This is the link between a robot's shoulder and elbow. Zero is the shoulder housing's port face, 89.4 mm across. The port has a 65 mm pilot bore, 4.5 deep, eight M4 threads, 8.5 deep, on a 73 mm circle from 22.5°, and a 3 mm dowel standing 4 mm at 90°.

At the far end an aluminium collar enters from 172 down to 136 mm, 80.97 mm outside and 59 inside. It has sixteen radial M4 threads at 164 mm, from 11.25°, and a radial 3 mm dowel at 0°, 169.5 mm up. The tube must grip it. A cover band, 20 mm wide, hides that joint from 154 mm on, over an 88 mm seat.

The shoulder screws go in first, from the open far end. Wires coil inside. Worst bending is 150 N m. We make 1,000 a year; the foundry's metal dies have no side slides.

Foot and tube are sand cast as one piece of A356, which saves a joint, and then turned. The outside continues the port's 89.4 mm. The bore is 81.6 mm, which leaves a 3.9 mm wall and room for the wires.

The foot is 28 mm thick. That lifts the screw heads to 144 mm from the mouth, where a long driver reaches them. A 64.95 mm spigot centres it on the port.

For the collar I turn the mouth to 81 mm. A closed ring wouldn't shrink onto the collar, so eight slits, 4 mm wide and 16.5 long, make tongues that two countersunk M4 screws each pull down. A slot takes the radial dowel and keeps the elbow parallel to the shoulder. Slits and heads end up under the band.

Slits and holes leave about half the ring there. Even the full 150 N m gives about 16 MPa, low for this alloy.

The part in build123d (millimetres):

```python
"""Upper arm tube."""

import math
from dataclasses import dataclass
from build123d import *

UPPER_ARM = 280
CLEAR = {2.5: 2.9, 3: 3.4, 4: 4.5, 5: 5.5, 6: 6.6}
SLIP = 0.05
LEAD_IN = 0.5
EDGE_BREAK = 0.3
DOWEL_FREE = 3.02
DOWEL_ROOM = 5.5
DOWEL_ANGLE = 90
REAM_STOCK, REAM_ROOM = 0.2, 1
EIGHT = [22.5 + 45 * k for k in range(8)]  # every coupling ring
SIXTEEN = [22.5 * (k + 0.5) for k in range(16)]
TWELVE = [30 * k for k in range(12)]
CSK_D = {3: 6.8, 4: 9.04}
PORT_STEP = 0.6
CAP_T = 4
ROOM = 0.5
PILOT_H = 4
SPLINE_Z = 4
GEAR_Z = 4.5
CAM_HUB_H = 6
RING_PILOT = 6
BALL_W = 4
SPRING_H, SHIM_T = 0.5, 0.5
DECK_T = BALL_W + SPRING_H + SHIM_T
SEAL_W = 4
SHIELD_T = 3.5


@dataclass(eq=False)
class Size:
    """One of the two joint sizes."""
    name: str
    d: float
    length: float
    port_z: float
    port_x: float
    port_pcd: float
    port_thread: float
    pilot_d: float
    ring_d: float
    ring_pcd: float
    ring_angles: list
    race_d: float
    race_h: float
    spline_d: float
    spline_pcd: float
    spline_h: float
    spline_angles: list
    pitch_d: float
    hat_t: float
    stator_d: float
    stator_h: float
    rotor_d: float
    brake_d: float
    brake_pcd: float
    slot_r: float

    def __post_init__(self):
        self.r, self.port_d = self.d / 2, self.d - PORT_STEP
        self.bay_d, self.boss_pcd, self.cap_pcd = self.d - 6, self.d - 10, self.d - 6
        self.rim = self.length - CAP_T
        self.race_z = SPLINE_Z + self.spline_h
        self.hat_z = self.race_z + self.race_h
        self.race_seat = self.hat_z - 7
        self.shield_z = self.hat_z + self.hat_t
        self.shoulder = self.shield_z + SHIELD_T
        self.stator_z = self.shoulder + ROOM
        self.stator_top = self.stator_z + self.stator_h
        self.wall = self.stator_top + ROOM
        self.deck = self.wall + DECK_T
        self.bay_depth = self.rim - self.deck
        self.well_z = self.shoulder + 4
        self.ball_z = self.shoulder - BALL_W
        self.seal_z = self.ball_z - 1 - SEAL_W
        self.cam_top = GEAR_Z + self.spline_h + CAM_HUB_H
        self.dog_z = self.cam_top - CAM_HUB_H / 2
        self.lip_root, self.track_bore, self.track_d = self.ring_d - 3, self.ring_d + 0.4, self.ring_d + 2
        self.relief_d, self.pilot_z, self.shield_d = self.ring_d + 1, self.hat_z - RING_PILOT, self.ring_d - 1
        self.ring_dowel = sum(self.ring_angles[:2]) / 2
        self.shield_pcd, self.shield_screws = self.ring_d - 11, (self.ring_dowel + 90, self.ring_dowel + 270)
        self.lead_r = self.stator_d / 2 - 2.5
        self.window_x = self.stator_d / 2 + 3
        self.port_tap = 2 * self.port_thread + 0.5
        self.spline_dowel = self.spline_angles[1] / 2
        self.port = Pos(self.port_x, 0, self.port_z) * Rot(0, 90, 0)


LARGE = Size("Large", d=90, length=113, port_z=58, port_x=53,
             port_pcd=73, port_thread=4, pilot_d=65, ring_d=84, ring_pcd=77, ring_angles=TWELVE, race_d=69, race_h=18.5,
             spline_d=65, spline_pcd=59, spline_h=7.5, spline_angles=TWELVE, pitch_d=51, hat_t=3,  # size 20
             stator_d=68, stator_h=25, rotor_d=42, brake_d=56, brake_pcd=50, slot_r=29)
UPPER_L = UPPER_ARM - 2 * LARGE.port_x
BAND_H = 20
UPPER_BORE, UPPER_SEAT, BAND_SEAT = 81.6, 81, 88
FOOT_BORE = 59
FOOT_SEAT = 80.6
SEAT_DEPTH = 2
UPPER_FOOT_H = 28  # it brings the shoulder screws' heads within a driver's reach of the tube's mouth
COLLAR_RIM, COLLAR_H, RADIAL_Z, SLIT_W, SLIT_L = 2, 38, 10, 4, 16.5
KEY_Z = 4.5
DOWN = (Align.CENTER, Align.CENTER, Align.MAX)
FLIP = Rot(0, 180, 0)  # looks at a face from below and keeps +y, where the dowels stand


def on_circle(r, angle, z=0.0):
    return (r * math.cos(math.radians(angle)), r * math.sin(math.radians(angle)), z)


def circle_of(pcd, angles, z=0.0, face=Location()):
    """Places on a bolt circle of a face."""
    return [face * Pos(*on_circle(pcd / 2, a, z)) for a in angles]


def radial(r, angles, z):
    """Places round a barrel, each with its z pointing outward."""
    return [Rot(0, 0, a) * Pos(r, 0, z) * Rot(0, 90, 0) for a in angles]


def chamfered(corners):
    """The points of an outline of (radius, z) or (radius, z, chamfer)."""
    points = []
    for k, (r, z, *chamfer_size) in enumerate(corners):
        for near in (corners[k - 1], corners[(k + 1) % len(corners)]) if chamfer_size else ():
            share = chamfer_size[0] / math.hypot(near[0] - r, near[1] - z)
            points.append((r + (near[0] - r) * share, z + (near[1] - z) * share))
        if not chamfer_size:
            points.append((r, z))
    return points


def half_section(corners):
    with BuildSketch(Plane.XZ) as sketch:
        with BuildLine():
            Polyline(*chamfered(corners), close=True)
        make_face()
    return sketch.sketch


def sink(places, d, depth):
    """Flat-bottomed holes, down from each place."""
    with Locations(*places):
        Cylinder(d / 2, depth, align=DOWN, mode=Mode.SUBTRACT)


def reamed(places, d, depth):
    sink(places, d, depth)
    sink(places, round(d) - REAM_STOCK, depth + REAM_ROOM)


def tube_foot(s, bore, seat_d, eye, height):
    """The flange inside a tube's end, with its pilot for a port: from the tube's bore round to its outside."""
    pilot = (s.pilot_d - SLIP) / 2
    return [(bore / 2, height + SEAT_DEPTH + 1), (seat_d / 2, height + SEAT_DEPTH), (seat_d / 2, height), (eye / 2, height), (eye / 2, -PILOT_H, LEAD_IN),
            (pilot, -PILOT_H, LEAD_IN), (pilot, 0), (s.port_d / 2, 0, EDGE_BREAK)]


def upper_tube_section():
    r, seat, top, band, deep = LARGE.port_d / 2, UPPER_SEAT / 2, UPPER_L - COLLAR_RIM, UPPER_L - BAND_H, UPPER_L - COLLAR_H - 1
    return [*tube_foot(LARGE, UPPER_BORE, FOOT_SEAT, FOOT_BORE, UPPER_FOOT_H), (r, band), (BAND_SEAT / 2, band), (BAND_SEAT / 2, top, EDGE_BREAK), (seat, top, LEAD_IN),
            (seat, deep), (UPPER_BORE / 2, deep - 1)]


with BuildPart() as part:
    revolve(half_section(upper_tube_section()), Axis.Z)
    sink(circle_of(LARGE.port_pcd, EIGHT, UPPER_FOOT_H), CLEAR[4], UPPER_FOOT_H)
    reamed(circle_of(LARGE.port_pcd, [DOWEL_ANGLE], face=FLIP), DOWEL_FREE, DOWEL_ROOM)
    with Locations(*radial(BAND_SEAT / 2, SIXTEEN, UPPER_L - RADIAL_Z)):
        CounterSinkHole(CLEAR[4] / 2, CSK_D[4] / 2, 5, counter_sink_angle=90)
    with BuildSketch(Plane.XY.offset(UPPER_L - COLLAR_RIM)):
        with PolarLocations(UPPER_SEAT / 2, len(EIGHT), EIGHT[0]):
            Rectangle(10, SLIT_W)
    extrude(amount=-SLIT_L, mode=Mode.SUBTRACT)
    with BuildSketch(Plane.YZ):
        with Locations((0, UPPER_L)):
            SlotCenterToCenter(2 * (KEY_Z + ROOM), DOWEL_FREE, rotation=90)
    extrude(amount=LARGE.r, mode=Mode.SUBTRACT)

result = part.part
```
